- Closes the free end of a hollow support arm on a tile saw, where people brush past.
- Datum: the centre of the arm's end face, 50 mm wide and 40 mm high with 1.5 mm corners.
- The arm offers two M6 threads, 17 mm left and right of the datum.
- Slots with 8.4 mm mouths run along the middle of the arm's top and bottom, each 10 mm deep.
- A guide fence slides along the top slot on a nut 13 mm wide. The cap is its end stop and takes a hand's push, about 100 N.
- Tiles slide over the arm's top, so nothing may stand above it.
- Spray and grit.
- 8,000 a year.

This is a flat lid, so it is blanked and pierced in one stroke from 2 mm DC01 sheet; 8,000 a year pays for the compound die. A moulded plug would grip inside the arm, but a fence nut pushed against it could work it loose.

The outline repeats the arm's 50 mm width and 1.5 mm corners, but is only 39 mm high about the same centre, which sets its top edge 0.5 mm below the arm's. At the arm's full 40 mm the cap could stand about 0.4 mm above the top and catch a tile: its 6.6 mm holes let it sit 0.3 mm high on the M6 screws, and the coat adds about 0.1 mm. The lower cap bares a strip of the arm's end, about 0.5 mm high, at top and bottom; the arm's designer is asked to deburr it, with a 0.3 mm edge break. Two 6.6 mm holes take M6 screws into the arm's threads, and these carry the 100 N push in tension.

Two notches 8.4 mm wide continue the arm's slots through the sheet, and reach 10 mm in from the arm's top and bottom. Without the upper one, the cap would dam water and grit in the top slot, where the fence nut slides. The 13 mm nut still cannot pass it: the sheet overlaps the nut by 2.3 mm on each side. With both notches the cap fits either way up.

Tumbling breaks the cut edges for the hand, and black powder coat protects the steel.

The part in FreeCAD (millimetres):

```python
"""Arm cap."""

import FreeCAD as App
import Part
from FreeCAD import Vector

CLEAR = {3: 3.4, 4: 4.5, 5: 5.5, 6: 6.6, 8: 9, 10: 11, 12: 13}
SLOT_MOUTH = 8.4
SLOT_DEPTH = 10
BAR_W, BAR_H = 50, 40
BAR_PORT = 17
CAP_T = 2
CAP_H = BAR_H - 1  # keeps the cap below the arm's top, even when it sits high on its screws


def discs(d, *centres):
    return [Part.makeCylinder(d / 2, CAP_T, Vector(x, y, 0)) for x, y in centres]


def slot(y):
    r = SLOT_MOUTH / 2
    low, high = y - SLOT_DEPTH + r, y + SLOT_DEPTH - r
    wire = Part.Wire([
        Part.LineSegment(Vector(r, low, 0), Vector(r, high, 0)).toShape(),
        Part.Arc(Vector(r, high, 0), Vector(0, high + r, 0), Vector(-r, high, 0)).toShape(),
        Part.LineSegment(Vector(-r, high, 0), Vector(-r, low, 0)).toShape(),
        Part.Arc(Vector(-r, low, 0), Vector(0, low - r, 0), Vector(r, low, 0)).toShape(),
    ])
    return Part.Face(wire).extrude(Vector(0, 0, CAP_T))


part = Part.makeBox(BAR_W, CAP_H, CAP_T, Vector(-BAR_W / 2, -CAP_H / 2, 0))
part = part.makeFillet(1.5, [e for e in part.Edges if e.BoundBox.ZLength > CAP_T / 2])
for disc in discs(CLEAR[6], (-BAR_PORT, 0), (BAR_PORT, 0)):
    part = part.cut(disc)
for y in (-BAR_H / 2, BAR_H / 2):  # the upper notch drains the fence nut's slot
    part = part.cut(slot(y))

result = part
Part.show(result)
```
